Inside a robot's wrist, torque turns a right angle at equal speed to reach a reducer. This is the gear on the reducer's side. Distances run from the point where the two shafts cross, along this gear's own shaft.

- Mate: 30 teeth, module 3 at the outer end, 20° right-hand spiral, 20° pressure angle.
- Shaft: seat 35 mm (ground 0.02 over), from 39 to 60, with a shoulder 44 across at 60. Parallel key 8 × 7 × 16, sunk 4, centred at 50.
- Shims, about 0.5 thick, go between gear and shoulder to set the play.
- It is fitted through a 100 mm bore.
- 102 N m peak both ways, up to 1,750 rpm, in oil.
- Number needed: 500 a year.

Equal speed at a right angle makes this a mitre gear: 30 teeth like its mate, but with a left-hand spiral. It measures 93.6 mm over the tips and passes the 100 mm bore with 3 mm all round.

The spiral gives quiet running, but adds thrust. At 20° the worst case is still in order: tan 20° − sin 20° is just above zero, so the pair is pushed apart in both directions. The gear therefore always leans on its shims, and they set the play together with those behind the mate.

The teeth are 13 mm long. At their mean radius of 40 mm the peak torque gives 2.5 kN. Behind them a 47 mm hub runs back to 59.5, where the shims lie.

It is turned from 16MnCr5, its teeth are milled gap by gap, and it is case-hardened. The bore is ground to 34.98 mm for a press fit, with a broached keyway.

CAD program (build123d, mm):

```python
"""A5 input gear."""

import math
from collections import namedtuple
from build123d import *

TIGHT = 0.02  # off the bore's diameter, for the press fit; the shaft's seat is as much over
LEAD_IN = 0.5
TUBE_D = 35
BEVEL_MODULE, BEVEL_ADDENDUM, BEVEL_DEDENDUM = 3, 0.85, 1.05  # depths in modules, ISO 23509
BEVEL_SPIRAL = 20  # the pair runs at up to 8 m/s; up to this angle the thrust pushes a pair apart whichever way it turns, and it slides straight into mesh
Bevel = namedtuple("Bevel", "teeth face front back hub hand", defaults=(1,))  # mitre gears; front and back are measured from the apex; hand: 1 right, -1 left
BIG_BEVEL = Bevel(30, 13, 39, 59.5, 47)
BIG_MATE = BIG_BEVEL._replace(hand=-1)
BACKLASH = 0.12  # off each tooth's thickness; after hardening, a gear cutter grinds and crowns this gear and its mate as a pair
Key = namedtuple("Key", "width height length sunk")  # DIN 6885 A
BIG_KEY = Key(8, 7, 16, 4)
UP = (0, 0, 1)
CUT = Mode.SUBTRACT


def polar(radius, angle):
    return radius * math.cos(math.radians(angle)), radius * math.sin(math.radians(angle))


def outline(corners, inset=0):
    """A face through corners (u, v) or (u, v, radius), its edges moved in by inset."""
    spots = [Vector(c[0], c[1]) for c in corners]
    hand = math.copysign(1, sum(a.cross(b).Z for a, b in zip(spots, spots[1:] + spots[:1])))
    turns = []
    for k, corner in enumerate(corners):
        come, go = (spots[k] - spots[k - 1]).normalized(), (spots[(k + 1) % len(spots)] - spots[k]).normalized()
        bend = math.atan2(come.cross(go).Z, come.dot(go))
        tip = spots[k] + Vector(UP).cross(come + go).normalized() * (hand * inset / math.cos(bend / 2))
        radius = max(corner[2] - math.copysign(1, bend * hand) * inset, 3) if len(corner) > 2 else 0
        run = radius * abs(math.tan(bend / 2))
        turns.append([tip - come * run, tip + (go - come).normalized() * (radius / math.cos(bend / 2) - radius), tip + go * run] if radius else [tip])
    edges = []
    for before, turn in zip(turns[-1:] + turns, turns):
        edges += [Edge.make_line(before[-1], turn[0])] + ([Edge.make_three_point_arc(*turn)] if len(turn) > 1 else [])
    face = Face(Wire(edges))
    return face if face.normal_at().Z > 0 else -face


def oblong(u0, u1, v0, v1, radius=0):
    return [(u, v, radius) if radius else (u, v) for u, v in ((u0, v0), (u1, v0), (u1, v1), (u0, v1))]


def upright(face, z0, z1):
    """A plan (x, y) drawn out from z0 to z1."""
    return Solid.extrude(Plane.XY.offset(z0) * face, (0, 0, z1 - z0))


def stepped(start, *steps, bore=False, edge=LEAD_IN):
    """A turned contour (diameter, z) from steps (diameter, z at its end), with a chamfer on each outside corner."""
    sign, air = (-1, 1e9) if bore else (1, 0)
    sizes, contour = [air, *(d for d, _ in steps), air], []
    for k, (d, end) in enumerate(steps):
        first, last = (d and edge and sign * (d - other) > 2.5 * edge for other in (sizes[k], sizes[k + 2]))
        contour += [(d - 2 * sign * edge, start), (d, start + edge)] if first else [(d, start)]
        contour += [(d, end - edge), (d - 2 * sign * edge, end)] if last else [(d, end)]
        start = end
    return contour


def bored(start, *steps, edge=LEAD_IN):
    return stepped(start, *steps, bore=True, edge=edge)


Round = namedtuple("Round", "outside inside grooves", defaults=((), ()))  # grooves: (diameter at the mouth, at the floor, z0, z1)


def turned(shape):
    """The solid of a Round."""
    inside = list(shape.inside or [(0, shape.outside[0][1]), (0, shape.outside[-1][1])])
    with BuildPart() as piece:
        with BuildSketch(Plane.XZ):
            add(outline([(d / 2, z) for d, z in [*shape.outside, *inside[::-1]]]))
            for mouth, floor, z0, z1 in shape.grooves:
                add(outline(oblong(mouth / 2, floor / 2, z0, z1)), mode=CUT)
        revolve(axis=Axis.Z)
    return piece.part


def keyway_top(d, key):
    return d / 2 + key.height - key.sunk + 0.3


def keyway(d, key, z0, z1):
    return upright(outline(oblong(0, keyway_top(d, key), -key.width / 2, key.width / 2)), z0, z1)


def half_tooth(module, teeth, radius, play=BACKLASH, spiral=0):
    """Half the angle, in degrees, that a 20 degree involute tooth covers at a radius."""
    pressure = math.atan(math.tan(math.radians(20)) / math.cos(math.radians(spiral)))
    base = module * teeth / 2 * math.cos(pressure)
    involute = lambda a: math.tan(a) - a
    return math.degrees((math.pi / 2 - play / module) / teeth + involute(pressure) - involute(math.acos(min(base / radius, 1))))


def on_back_cone(bevel, height, toe=False):
    """Radius and distance from the apex of a point that height above the pitch cone."""
    pitch = BEVEL_MODULE * bevel.teeth / 2
    shrink = 1 - bevel.face / (pitch * math.sqrt(2)) if toe else 1
    return shrink * (pitch + height / math.sqrt(2)), shrink * (pitch - height / math.sqrt(2))


def bevel_twist(bevel, share):
    """How far the teeth are turned, in degrees, at this share of the way from apex to heel: a spiral of constant angle."""
    middle = 1 - bevel.face / (BEVEL_MODULE * bevel.teeth * math.sqrt(2))
    return bevel.hand * math.degrees(math.sqrt(2) * math.tan(math.radians(BEVEL_SPIRAL)) * math.log(share / middle))


def bevel_gap(bevel, side):
    """One flank of the gap on +X, from root to tip, at the heel (Tredgold's equivalent spur gear)."""
    teeth, flank = bevel.teeth * math.sqrt(2), []
    pitch = BEVEL_MODULE * teeth / 2
    for height in (-BEVEL_DEDENDUM, -0.6, -0.2, 0.2, 0.6, 1):
        radius = pitch + height * BEVEL_MODULE
        up, aside = polar(radius, 180 / teeth - half_tooth(BEVEL_MODULE, teeth, radius, spiral=BEVEL_SPIRAL))
        r, z = on_back_cone(bevel, up - pitch)
        lead = bevel_twist(bevel, math.hypot(r, aside, z) / pitch) - bevel_twist(bevel, 1)
        flank.append(Vector(r, side * aside + r * math.radians(lead), z))
    return flank


def bevel_gaps(bevel):
    section = bevel_gap(bevel, 1) + bevel_gap(bevel, -1)[::-1]
    toe, heel = on_back_cone(bevel, 0, True)[0] / on_back_cone(bevel, 0)[0] - 0.03, 1.03
    shares = [toe + (heel - toe) * k / 4 for k in range(5)]
    gap = Solid.make_loft([Rot(0, 0, bevel_twist(bevel, f)) * Wire.make_polygon([p * f for p in section]) for f in shares])
    return [Rot(0, 0, 360 * k / bevel.teeth) * gap for k in range(bevel.teeth)]


def bevel_blank(bevel, bore=0, shank=()):
    """The turned blank of a mitre gear, its apex at the origin."""
    tip = BEVEL_ADDENDUM * BEVEL_MODULE
    toe, heel, rim = ((round(2 * r, 2), round(z, 2)) for r, z in (on_back_cone(bevel, tip, True), on_back_cone(bevel, tip), on_back_cone(bevel, -2 * BEVEL_MODULE)))
    outside = [toe, heel, rim, (bevel.hub, rim[1]), (bevel.hub, bevel.back), *shank]
    dish = [(toe[0] - 0.6, toe[1]), (round(toe[0] - 0.6 - 2 * (bevel.front - toe[1]), 2), bevel.front)]
    return Round(outside, dish + (bored(bevel.front, (bore, bevel.back)) if bore else [(0, bevel.front), (0, outside[-1][1])]))


BIG_MITRE = bevel_blank(BIG_BEVEL, TUBE_D - TIGHT)
bevel = BIG_MATE
blank = BIG_MITRE
cut = keyway(TUBE_D, BIG_KEY, 30, BIG_BEVEL.back)

with BuildPart() as piece:
    add(turned(blank))
    add(bevel_gaps(bevel), mode=CUT)
    add(cut, mode=CUT)

result = piece.part
```
